When a 30 A, 600 V switch opens under load, its 3 mm thick blade draws an arc, and four of these plates, one behind another at 5 mm pitch, have to split and cool it. The blade's tip swings at 49.2 mm radius about the rotor axis and passes through every plate; the first plate's near face is 7.5 mm past the axis. The plates stand upright between two insulating walls 20 mm apart and 3 mm thick. Each wall has a through slot 1.8 mm wide for every plate, from 37.9 to 46.1 mm below the axis, and ribs lie close behind the walls. The chamber floor is 64.5 mm below the axis, and the rotor's collar has a radius of 16 mm. Twelve go in a switch, which makes 48,000 a year, for dry indoor use.

Steel suits an arc plate because it is magnetic: it draws the arc into the notch, where the plates cut it into short lengths and take up its heat. The plate is 1.5 mm DC01, blanked in one stroke, since 48,000 a year easily carry a die, and zinc plated against rust.

It is 20 mm wide to fill the space between the walls and 32 mm high. The notch is 6 mm wide, which leaves 1.5 mm on each side of the blade. It ends 52 mm below the axis, so the blade's tip clears its closed end by about 3 mm at the first plate and by more at the others. Towards the top it widens to 10 mm.

A tab on each side, 8 mm high and 3 mm long, fits the wall's slot and ends flush with its outer face, clear of the ribs. With both walls in place the plate is shut in and needs no fastener. A 6 mm web below the notch joins the two limbs.

CAD program (build123d, mm):

```python
"""Arc plate, seen along the row: y is height, with the rotor axis at y = 72, and x = 0 is the middle of the notch."""

from build123d import *

SHEET = 1.5
BLADE_R = 49
CHUTE_GAP = 20
CHEEK = 3
CHUTE_Z = (14, 46)
PLATE_TAB = (26, 34)
AXIS = Vector(56, 72)


def plate(points, t, plane=Plane.XY):
    """A flat of thickness t; a third number rounds that corner."""
    with BuildPart() as flat:
        with BuildSketch(plane) as outline:
            Polygon(*[p[:2] for p in points], align=None)
            for x, y, r in (p for p in points if len(p) == 3):
                fillet(outline.vertices().sort_by_distance((x, y))[0], r)
        extrude(amount=t, dir=plane.z_dir)
    return flat.part


half, (low, top), (a, b) = CHUTE_GAP / 2, CHUTE_Z, PLATE_TAB
side = [(3, AXIS.Y - BLADE_R - 3, 2.5), (3, top - 8, 2), (5, top, 1), (half, top, 1), (half, b), (half + CHEEK, b, 0.8), (half + CHEEK, a, 0.8),
        (half, a), (half, low, 1)]
with BuildPart() as splitter:
    add(plate(side + [(-x, *rest) for x, *rest in reversed(side)], SHEET))

result = splitter.part
```
